- Closes the underside of a sheet-steel control console and carries its loudspeaker.
- The console's side walls are 297.6 mm apart inside. Their lower edges fall at 25° from the front wall to the machine's front board, 172 mm behind it. The floor is spot-welded to these walls before painting.
- Datum: middle of the floor's front edge; distances run along the slope.
- Loudspeaker: 72 mm across, lying on the floor 75 mm right and 95 mm back, with two M4 screws 84 mm apart along the slope. It must be heard outside.
- An M4 press-in stud for the earth wire goes 20 mm right and 140 mm back.
- Indoors, 300 a year.

The speaker weighs little, so the floor only has to close the box and give the welder something to reach. It is laser-cut from 1.2 mm DC01, the thickness of a light console wall, and takes the same powder coat, except at the earth stud. Paint there would insulate the earth wire's tag, so the stud is pressed in before painting, and its thread and a 12 mm circle round it on the inner face are masked.

Each side is folded up into a flange about 18 mm high that lies flat on the console's wall for spot welds. Over the flanges it measures 297.6 mm, the width between the walls. The flanges are 20 mm shorter than the floor.

Along the slope it is 184 mm long, which is 167 mm level. That leaves about 4 mm at the front board, so the floor never holds the console off its seat.

Nineteen 6 mm holes in two rings round a centre hole let the sound out and are too small for fingers. Two 4.5 mm holes take the speaker's screws and one of 4 mm the earth stud.

The model, in FreeCAD:

```python
"""Console floor."""

import FreeCAD as App
import Part
from FreeCAD import Vector
from math import cos, pi, radians, sin

CONSOLE_W = 300
CONSOLE_D = 173
CONSOLE_SLOPE = 25
CONSOLE_T = 1.2
SPEAKER, SPEAKER_SCREWS = (75, 95), (-42, 42)  # right, and back down the slope
CONSOLE_EARTH = (20, 140)


def disc(start, end, places, d):
    return [Part.makeCylinder(d / 2, end - start, Vector(x, y, start)) for x, y in places]


def flange(at, s, width, leg, t, corner=2):
    """A bend and a flat leg on a sheet's edge. at: the middle of that edge on the face inside the bend. s: the side it faces, -1 or 1."""
    def point(out, up):
        return Vector(at.x + s * out, at.y - width / 2, at.z + up)

    h = cos(radians(45))
    top = t + leg
    profile = Part.Wire([
        Part.Arc(point(0, -t), point(2 * t * h, t - 2 * t * h), point(2 * t, t)).toShape(),
        Part.makeLine(point(2 * t, t), point(2 * t, top)),
        Part.makeLine(point(2 * t, top), point(t, top)),
        Part.makeLine(point(t, top), point(t, t)),
        Part.Arc(point(t, t), point(t * h, t - t * h), point(0, 0)).toShape(),
        Part.makeLine(point(0, 0), point(0, -t)),
    ])
    body = Part.Face(profile).extrude(Vector(0, width, 0))
    corners = [e for e in body.Edges if e.CenterOfMass.z > at.z + top - 0.001 and e.Length < 2 * t]
    return body.makeFillet(corner, corners)


CONSOLE_INSIDE = CONSOLE_W / 2 - CONSOLE_T

t, w, long = CONSOLE_T, CONSOLE_INSIDE - 2 * CONSOLE_T, (CONSOLE_D - 6) / cos(radians(CONSOLE_SLOPE))
floor = Part.makeBox(2 * w, long, t, Vector(-w, 0, 0))
floor = floor.multiFuse([flange(Vector(s * w, long / 2 - 4, t), s, long - 20, 16, t) for s in (-1, 1)]).removeSplitter()

holes = disc(0, t, [(SPEAKER[0] + r * cos(2 * pi * k / n), SPEAKER[1] + r * sin(2 * pi * k / n)) for r, n in ((0, 1), (12, 6), (24, 12)) for k in range(n)], 6)
holes += disc(0, t, [(SPEAKER[0], SPEAKER[1] + y) for y in SPEAKER_SCREWS], 4.5)
holes += disc(0, t, [CONSOLE_EARTH], 4)

result = floor.cut(Part.makeCompound(holes))
Part.show(result)
```
